Copper conductor on a ceramic substrate, 200 A; 100,000 a year. Half of the substrates are mirror images. Datum: module centre, mm.
- Ceramic: x ±37, y 0.5 to 27.5. Stay 0.9 inside its edge. Heat leaves through it at about 30 mm²K/W.
- Terminal foot: x −34.8 to −21.2, y 2 to 7.5.
- Soldered chips: two 10.5 square at (±14.2, 16.75), two 7.3 square at (±4.2, 16.75).
- Bond wires land at x 22.15, with feet 0.8 long in x, from y 11.9 to 17.1 and from 19.9 to 25.1.
- Other copper: x ±20, y 1.5 to 10.2; x ±20, y 23.3 to 26.5; from x 20.8 for y below 10.2; from x 24.3 above that. Keep 0.7 away, under gel.
- The shop can't etch.

The outline follows from what it must join: a terminal at one end, a row of chips, and a landing for wires at the other.

The terminal end is a block 15.2 x 25 mm. From it a bar 11.5 mm wide runs under the chips, with 0.5 mm of copper beyond the larger ones for solder. It ends in a strip 2.7 x 15.5 mm, which takes all the wire feet. Every gap to other copper is 0.8 mm, and the edge margin is 1 mm.

At 0.3 mm thick, the bar carries 200 / 3.45 = 58 A/mm². That is about 0.02 W/mm², and warms it by less than 1 K through the ceramic.

As etching is out, the track is blanked from oxygen-free strip, with 0.4 mm corner radii for the die. It is a flat foil, so turning it over gives the mirrored one.

The model, in build123d:

```python
"""Midpoint track. Carries the IGBTs and reverse diodes, and takes the wires from the chopper diodes' anodes."""

from build123d import *

TILE_L = 74
TILE_W = 27
TILE_Y = 14
FOIL_T = 0.3
FOIL_R = 0.4
MARGIN, GAP, MINUS_L, MINUS_W, SIGNAL_W, LANDING_W = 1, 0.8, 40, 8.7, 1.2, 2.7
COPPER_X, COPPER_IN, COPPER_OUT = TILE_L / 2 - MARGIN, TILE_Y - TILE_W / 2 + MARGIN, TILE_Y + TILE_W / 2 - MARGIN
GATE_Y = COPPER_OUT - SIGNAL_W / 2
SENSE_Y = GATE_Y - SIGNAL_W - GAP
ROW_IN, ROW_OUT, ROW_END = COPPER_IN + MINUS_W + GAP, SENSE_Y - SIGNAL_W / 2 - GAP, MINUS_L / 2 + GAP  # the row of IGBTs
LANDING_END = ROW_END + LANDING_W
MIDPOINT = [(-COPPER_X, COPPER_IN), (-ROW_END, COPPER_IN), (-ROW_END, ROW_IN), (LANDING_END, ROW_IN), (LANDING_END, COPPER_OUT),
            (ROW_END, COPPER_OUT), (ROW_END, ROW_OUT), (-ROW_END, ROW_OUT), (-ROW_END, COPPER_OUT), (-COPPER_X, COPPER_OUT)]
outline = MIDPOINT

with BuildPart() as copper:
    with BuildSketch() as shape:
        Polygon(outline, align=None)
        fillet(shape.vertices(), FOIL_R)
    extrude(amount=FOIL_T / 2, both=True)

result = copper.part
```
